This piece carries a small air gripper and is its cylinder. We need 1,500 a year. Drops are from its top face; x is from the middle.

- **Mount:** M10 x 1 thread upward through an 8 mm holder, with a 3.5 mm nut pulling 6.1 kN; or two M4 screws 17 mm apart on a flat plate.
- **Air:** 8 bar, through M5 fittings on top or in front, sealing washers up to 8.6 mm across.
- **Pistons:** two, opposed, 12.94 mm with 13 mm seals, drop 18. Their seals work up to x = 11.1.
- **Fingers:** two, 8 mm thick, on 3 x 16 mm pressed dowels at x = ±10.5, drop 33. Their tails reach drop 10.5 and stop at x = 14 when open. When closed they stop at x = 7.5, below drop 38.5. Each has a 3 mm radius round its pivot.
- **Spring:** 5.8 mm outside, passing from finger to finger at drop 40.

Keep it light.

The 16 mm dowels set the thickness, and a 13 mm bore then leaves 1.5 mm walls in front and behind. The wall is thinnest below the bore, where the 6 mm centre hole leaves 1 mm. At 8 bar this carries at most 0.8 x 13 / 2 = 5.2 MPa, so aluminium will do. I turn 6061-T6 bar with the stem in one piece, which saves a sealed joint, then mill the faces and slots.

The stem is 16 mm long, for holder, nut and some spare thread. Its thinnest section is beside the top M5 inlet: at most 6.1 kN / 39.8 mm² = 154 MPa in tension, against a yield of 240. A 3 mm airway runs down from there, past the front inlet, into the middle of the bore.

The slots are 8.15 mm wide, with floors at 14 and 7.5 mm as stops, and a pocket to 7 mm clears each finger's boss. The bore's mouths are coned to ease the seals in. Dowel holes are reamed to 2.97 mm for the press fit. A 6.5 mm hole guides the spring. The lower end is curved and stepped on both faces.

The model, in CadQuery:

```python
"""Body."""

from math import radians, tan
import cadquery as cq

BODY_D = 32
BODY_T = 16
BODY_H = 44.5
BODY_W = 30  # across the side flats
RIM_CHAMFER = 0.3
EDGE_CHAMFER = 0.2  # along the top of each face, and round the lip of the lower end
FLAT_DROP = 11.5  # the side flats begin here
FLAT_RUNOUT = 30  # degrees
FLAT_R = 5
END_FLAT = 8  # straight middle of the lower end
END_R = 16.5
STEP_H = 3.5
STEP_DEPTH = 2.5  # the back is stepped like the front
STEP_SLOPE = 30  # degrees
MOUNT_D = 4.5  # clearance for M4 screws, ISO 273 medium
MOUNT_PITCH = 17
MOUNT_DROP = 4.4
CENTRE_D = 6
CENTRE_DROP = 28.5
HOLE_CHAMFER = 0.2
PIVOT_PITCH = 21
PIVOT_DROP = 33
PIN_SEAT_D = 2.97  # reamed: the dowel is pressed into both cheeks
PIN_CHAMFER = 0.3
BORE_D = 13  # H7, straight through for both pistons
BORE_DROP = 18  # level with the fingers' noses when the jaws are closed
LEAD_IN_L = 0.4  # below the slot's floor; the cone runs on through the cheeks and eases the seal in
LEAD_IN_ANGLE = 30  # degrees
SLOT_W = 8.15
SLOT_R = 2.2
SLOT_DROP = 8
SLOT_FLOOR = 14  # from the middle; the tail rests here when open
POCKET_FLOOR = 7  # room for the finger's boss
POCKET_DROP = 26
STOP_DROP = 38.5  # below this the web is the closed stop
GUIDE_D = 6.5  # guides the spring through the web
STEM_D = 10  # M10 x 1, for the holder on the tooling frame
STEM_H = 16
STEM_CHAMFER = 0.7
NECK_D = 8.7
NECK_H = 3
NECK_R = 0.6  # at the root, inside the holder's hole
PORT_D = 5  # M5 x 0.8
PORT_DRILL = 4.2
PORT_TAP_DEPTH = 6.5
PORT_DRILL_DEPTH = 9
PORT_DROP = 4.8
PORT_SEAT_D = 8.8
PORT_SEAT_DEPTH = 0.3
AIRWAY_D = 3  # down the stem, across the front port and into the middle of the cylinder
DRILL_POINT = 118  # degrees
BOSS_R = 3
SPRING_ARM = 7  # below the pivot
PIN_D = 3  # ISO 8734, m6
PIVOT_X = PIVOT_PITCH / 2
STOP_FLOOR = PIVOT_X - BOSS_R
BORE_END = SLOT_FLOOR - LEAD_IN_L
MOUTH_D = BORE_D + 2 * (BODY_D / 2 - BORE_END) * tan(radians(LEAD_IN_ANGLE))


def point_length(diameter):
    """How far a drill's point runs on past its full diameter."""
    return diameter / 2 / tan(radians(DRILL_POINT / 2))


def end_outline(drop, radius=END_R, offset=0):
    """The curved lower end at that drop, carried up past the body's top."""
    flat, half, bottom = END_FLAT / 2, END_FLAT / 2 + radius, -drop
    return (
        cq.Workplane("XZ")
        .workplane(offset=offset)
        .moveTo(-half, 1)
        .lineTo(-half, bottom + radius)
        .tangentArcPoint((-flat, bottom), relative=False)
        .lineTo(flat, bottom)
        .tangentArcPoint((half, bottom + radius), relative=False)
        .lineTo(half, 1)
        .close()
    )


def flat_prism():
    """The side flats with their run-outs, as thick as the body."""
    half, wide = BODY_W / 2, BODY_D / 2 + 0.5
    start = (wide - half) / tan(radians(FLAT_RUNOUT)) - FLAT_DROP
    right = [(half, -BODY_H - 1), (half, -FLAT_DROP), (wide, start), (wide, 1)]
    return (
        cq.Workplane("XZ", origin=(0, BODY_T / 2, 0))
        .polyline(right + [(-x, z) for x, z in reversed(right)])
        .close()
        .extrude(BODY_T)
        .edges("|Y")
        .edges(">>Z[1]")
        .fillet(FLAT_R)
    )


def make_stem():
    """The stem, standing on the body's top face."""
    thread, neck = STEM_D / 2, NECK_D / 2
    return (
        cq.Workplane("XZ")
        .moveTo(0, -1)
        .lineTo(thread, -1)
        .lineTo(thread, 0)
        .lineTo(neck + NECK_R, 0)
        .tangentArcPoint((neck, NECK_R), relative=False)
        .lineTo(neck, NECK_H)
        .lineTo(thread, NECK_H + thread - neck)
        .lineTo(thread, STEM_H - STEM_CHAMFER)
        .lineTo(thread - STEM_CHAMFER, STEM_H)
        .lineTo(0, STEM_H)
        .close()
        .revolve(360, (0, 0, 0), (0, 1, 0))
    )


def make_port():
    """A tapped port with its drill's point, going down from z = 0."""
    thread, drill = PORT_D / 2, PORT_DRILL / 2
    return (
        cq.Workplane("XZ")
        .polyline([
            (0, 0), (thread, 0), (thread, -PORT_TAP_DEPTH), (drill, -PORT_TAP_DEPTH), (drill, -PORT_DRILL_DEPTH),
            (0, -PORT_DRILL_DEPTH - point_length(PORT_DRILL)),
        ])
        .close()
        .revolve(360, (0, 0, 0), (0, 1, 0))
    )


radius = BODY_D / 2
lean = STEP_DEPTH * tan(radians(STEP_SLOPE))
faces = [cq.Plane(origin=(0, side * BODY_T / 2, 0), xDir=(-side, 0, 0), normal=(0, side, 0)) for side in (-1, 1)]
sides = [cq.Plane(origin=(0, 0, 0), xDir=(0, side, 0), normal=(side, 0, 0)) for side in (-1, 1)]

foot = end_outline(BODY_H - STEP_H, offset=BODY_T / 2 - STEP_DEPTH)
crest = end_outline(BODY_H - STEP_H - lean, END_R - lean, offset=BODY_T / 2)
step = (
    cq.Workplane("XZ", origin=(0, -BODY_T / 2, -BODY_H))
    .rect(BODY_D, BODY_H)
    .extrude(-STEP_DEPTH)
    .cut(cq.Workplane(obj=cq.Solid.makeLoft([foot.val(), crest.val()], True)))
)
port = make_port()

# Turned bar
body = (
    cq.Workplane("XY")
    .circle(radius)
    .extrude(-BODY_H)
    .faces(">Z")
    .edges()
    .chamfer(RIM_CHAMFER)
    .rotate((0, 0, 0), (0, 0, 1), 90)
)

# Faces, side flats and the stepped, curved end
body = (
    body.intersect(flat_prism())
    .intersect(end_outline(BODY_H).extrude(BODY_T, both=True))
    .cut(step)
    .cut(step.rotate((0, 0, 0), (0, 0, 1), 180))
)

# Broken edges: the lips of the lower end, and the top of each face
lip_y = BODY_T / 2 - STEP_DEPTH
body = (
    body.edges()
    .filter(lambda e: abs(abs(e.Center().y) - lip_y) < 1e-3 and e.Center().z < STEP_H / 2 - BODY_H)
    .chamfer(EDGE_CHAMFER)
)
body = body.cut(
    cq.Workplane("YZ")
    .pushPoints([(-BODY_T / 2, 0), (BODY_T / 2, 0)])
    .polygon(4, 2 * EDGE_CHAMFER)
    .extrude(radius, both=True)
)

# Stem, air ports and airway
body = (
    body.union(make_stem())
    .cut(port.translate((0, 0, STEM_H)))
    .cut(cq.Workplane("XY", origin=(0, 0, STEM_H)).circle(AIRWAY_D / 2).extrude(-(STEM_H + BORE_DROP)))
    .cut(port.rotate((0, 0, 0), (1, 0, 0), 90).translate((0, PORT_SEAT_DEPTH - BODY_T / 2, -PORT_DROP)))
    .cut(cq.Workplane("XZ", origin=(0, -BODY_T / 2, -PORT_DROP)).circle(PORT_SEAT_D / 2).extrude(-PORT_SEAT_DEPTH))
)

# Through holes, chamfered on both faces
for face in faces:
    body = (
        body.copyWorkplane(cq.Workplane(face))
        .pushPoints([(-MOUNT_PITCH / 2, -MOUNT_DROP), (MOUNT_PITCH / 2, -MOUNT_DROP)])
        .cskHole(MOUNT_D, MOUNT_D + 2 * HOLE_CHAMFER, 90)
        .pushPoints([(0, -CENTRE_DROP)])
        .cskHole(CENTRE_D, CENTRE_D + 2 * HOLE_CHAMFER, 90)
        .pushPoints([(-PIVOT_X, -PIVOT_DROP), (PIVOT_X, -PIVOT_DROP)])
        .cskHole(PIN_SEAT_D, PIN_D + 2 * PIN_CHAMFER, 90)
    )

# On each side: the finger's slot, the pocket for its boss and the cylinder
for side in sides:
    for floor, upper, lower in (
        (SLOT_FLOOR, SLOT_DROP, BODY_H),
        (STOP_FLOOR, POCKET_DROP, BODY_H + SLOT_W),
        (POCKET_FLOOR, POCKET_DROP, STOP_DROP),
    ):
        body = body.cut(
            cq.Workplane(side)
            .workplane(offset=floor)
            .center(0, -(upper + lower) / 2)
            .rect(SLOT_W, lower - upper)
            .extrude(radius)
            .edges("|X")
            .fillet(SLOT_R)
        )
    body = (
        body.copyWorkplane(cq.Workplane(side).workplane(offset=radius))
        .pushPoints([(0, -BORE_DROP)])
        .cskHole(BORE_D, MOUTH_D, 2 * LEAD_IN_ANGLE)
    )

# The spring's guide, through the web
body = body.cut(
    cq.Workplane("YZ", origin=(0, 0, -PIVOT_DROP - SPRING_ARM))
    .workplane(offset=-radius)
    .circle(GUIDE_D / 2)
    .extrude(BODY_D)
)

result = body
```
